A microscope scanner measures its lens position by the capacitance across a small air gap, and this is the fixed, sensing side of that gap, 300 a year. It is bonded by its back to a flat metal shelf with an 11 mm wide opening; facing it, on the same centre, a conducting disc of Ø7.6 stands 0.5 mm away and moves ±0.3 mm. The controller needs roughly 0.6 pF at mid travel, unaffected by stray fields from the metal around, and a coaxial lead of Ø0.64 must be soldered on outside the measuring area, core to the sensing face and screen to whatever shields it.

The sensing area follows from the capacitance: a Ø6.5 disc has 33.2 mm², and 0.00885 × 33.2 / 0.5 = 0.59 pF. It is smaller than the disc opposite, so small errors of alignment do not change the reading.

A guard ring shields it. The front of the plate is gilded all over, and a scribed line 0.15 mm wide parts the disc from the metal around it, which connects to the lead's screen.

Alumina insulates and keeps its shape. The plate is 9 mm square, to pass the 11 mm opening, and 1 mm thick. It is cut, lapped flat, then metallised on the front only, so back and edges stay insulating on the metal shelf.

A tab 6 mm long and 4 mm wide carries a 1 mm track from the disc out to the solder joint, clear of the gap.

The model, in FreeCAD:

```python
"""Probe electrode."""

import FreeCAD as App
import Part
from FreeCAD import Vector

PLATE_W = 9
PLATE_T = 1
PROBE_D = 6.5
TRACK_W = 1
TRACK_L = 7
SCRIBE = 0.15
TAB_W = 4
TAB_L = 6
TAB_Y = (TAB_W - PLATE_W) / 2
d = PROBE_D


def electrode(grow):
    z = PLATE_T - SCRIBE
    probe = Part.makeCylinder(d / 2 + grow, SCRIBE, Vector(0, 0, z))
    track = Part.makeBox(
        TRACK_L + 2 * grow,
        TRACK_W + 2 * grow,
        SCRIBE,
        Vector(-grow, TAB_Y - TRACK_W / 2 - grow, z),
    )
    return probe.fuse(track).removeSplitter()


plate = Part.makeBox(PLATE_W, PLATE_W, PLATE_T, Vector(-PLATE_W / 2, -PLATE_W / 2, 0))
tab = Part.makeBox(TAB_L, TAB_W, PLATE_T, Vector(PLATE_W / 2, TAB_Y - TAB_W / 2, 0))
part = plate.fuse(tab).removeSplitter()

groove = electrode(SCRIBE).cut(electrode(0))
result = part.cut(groove).removeSplitter()
Part.show(result)
```
